- Job: close the outside of a shaft bearing on a conveyor, against dust and fingers, and hold the bearing endways.
- It sits on a flat plate whose face is 10 mm outside the frame and whose rounded end has a 47 mm radius about the shaft. Four tapped M5 holes lie on a 45 mm square about the same axis.
- The bearing's seat in the plate is 47 mm across. In two places out of three, a shim ring with a 37 mm bore lies flush with the plate's face and must be kept there. In the third, the bearing's outer ring may float 1 mm, up to that face.
- The 20 mm shaft ends 2.5 mm beyond the plate's face and turns at up to 96 rpm, with a circlip that sweeps a 27 mm circle.
- Endways load: 50 N, the weight of a shaft with its sprockets if the conveyor is tipped on its side.
- People walk past: nothing may stand more than 50 mm from the plate. Removal must need a tool.
- 5 to 35 °C. 600 a year.

A shaft end turns inside this cover while a still ring beside it must be held, so the part is a shell with a ring inside. At 600 a year it is moulded, in acetal, which takes up little water and so keeps the ring's height.

The ring has a 41 mm bore and a 1.8 mm wall, and ends level with the seating face. It presses on the shim, or stops the floating bearing, well outside the circlip. Tipped on its side, the conveyor loads it with 50 / 242 mm² = 0.2 MPa.

The body is 65 mm square and 6 high. Only a round crown, 42 mm across, rises to 9; its inside is 6.5 mm deep and clears the shaft's end by 4.

M5 button heads, 2.75 mm high, lie in recesses 3.5 deep, so nothing catches clothing. Under each head is 2.5 mm of plastic, the same as the top wall, and the skirt is 2 mm. Such thin, similar walls limit sink marks, and all of them have draft from the seating face.

CAD program (CadQuery, mm):

```python
"""Bearing cover. A moulded shell; the ring inside it closes the end plate's seat, over the bearing's outer ring."""

import math
import cadquery as cq

CLEAR = {4: 4.5, 5: 5.5, 6: 6.6, 8: 9}
EDGE_BREAK = 0.5
DRAFT = 1
ROOT_R = 0.6
BOSS_LIP_D = 41
COVER, COVER_T, COVER_CORNER_D, COVER_SCREWS = 65, 6, 80, 45
COVER_BOSS_D, COVER_BOSS_H, COVER_RECESS_D, COVER_SUNK = 42, 3, 11, 3.5
COVER_WALL, COVER_SKIRT, COVER_RING, COVER_POST_D, COVER_RIB, COVER_BLEND = 2.5, 2, 1.8, 13.6, 10, 0.8


def pin(diameter, height, angle=DRAFT):
    """A round raised from z = 0, with draft."""
    top = diameter / 2 - height * math.tan(math.radians(angle))
    return cq.Workplane(obj=cq.Solid.makeCone(diameter / 2, top, height))


def tapered(sketch, height, angle=DRAFT):
    """The sketch raised from z = 0, with draft on its walls."""
    return cq.Workplane("XY").placeSketch(sketch).extrude(height, taper=angle)


def central(z):
    """Selects the circle round the middle that lies at that height."""
    r = BOSS_LIP_D / 2 + COVER_RING + 0.5
    return cq.selectors.BoxSelector((-r, -r, z - 0.01), (r, r, z + 0.01), boundingbox=True)


def diagonal(radius):
    """The four places at that radius, turned towards the corners."""
    return [
        cq.Location((0, 0, 0), (0, 0, 1), angle) * cq.Location((radius, 0, 0))
        for angle in (45, 135, 225, 315)
    ]


crown, ceiling, seat = COVER_T + COVER_BOSS_H, COVER_T - COVER_WALL, COVER_T - COVER_SUNK
recess = (
    pin(COVER_RECESS_D, COVER_SUNK, -DRAFT)
    .faces("<Z").edges().fillet(ROOT_R)
    .translate((0, 0, seat))
)
plan = (
    cq.Sketch()
    .rect(COVER, COVER)
    .circle(COVER_CORNER_D / 2, mode="i")
    .reset().vertices().fillet(2 * COVER_SKIRT)
)
screw_radius = COVER_SCREWS / math.sqrt(2)
pocket = (
    cq.Sketch()
    .rect(COVER - 2 * COVER_SKIRT, COVER - 2 * COVER_SKIRT)
    # screw bosses, joined to the corners
    .push(diagonal(screw_radius)).circle(COVER_POST_D / 2, mode="s")
    .push(diagonal(screw_radius + COVER_POST_D / 2)).rect(COVER_POST_D, COVER_RIB, mode="s")
    .reset().vertices().fillet(ROOT_R)
)

# the hollow between the skirt and the ring
hollow = (
    tapered(pocket, ceiling)
    .faces(">Z").edges().fillet(EDGE_BREAK)  # skirt and screw bosses
    .cut(pin(BOSS_LIP_D + 2 * COVER_RING, ceiling, -DRAFT))
    .edges(central(ceiling)).fillet(COVER_BLEND)
)

boss = pin(COVER_BOSS_D, crown).faces(">Z").edges().fillet(COVER_BOSS_H / 2)
cover = (
    tapered(plan, COVER_T)
    .faces(">Z").edges().fillet(EDGE_BREAK)
    .union(boss)
    .edges(central(COVER_T)).fillet(COVER_BLEND)
    .cut(hollow)
    .cut(pin(BOSS_LIP_D, ceiling).faces(">Z").edges().fillet(COVER_BLEND))
    .cut(pin(COVER_BOSS_D - 2 * COVER_WALL, crown - COVER_WALL).faces(">Z").edges().fillet(COVER_BLEND))
)

screws = cq.Workplane("XY").rarray(COVER_SCREWS, COVER_SCREWS, 2, 2)
cover = (
    cover
    .cut(screws.eachpoint(lambda loc: recess.val().moved(loc)))
    .cut(screws.circle(CLEAR[5] / 2).extrude(COVER_T))
)

result = cover
```
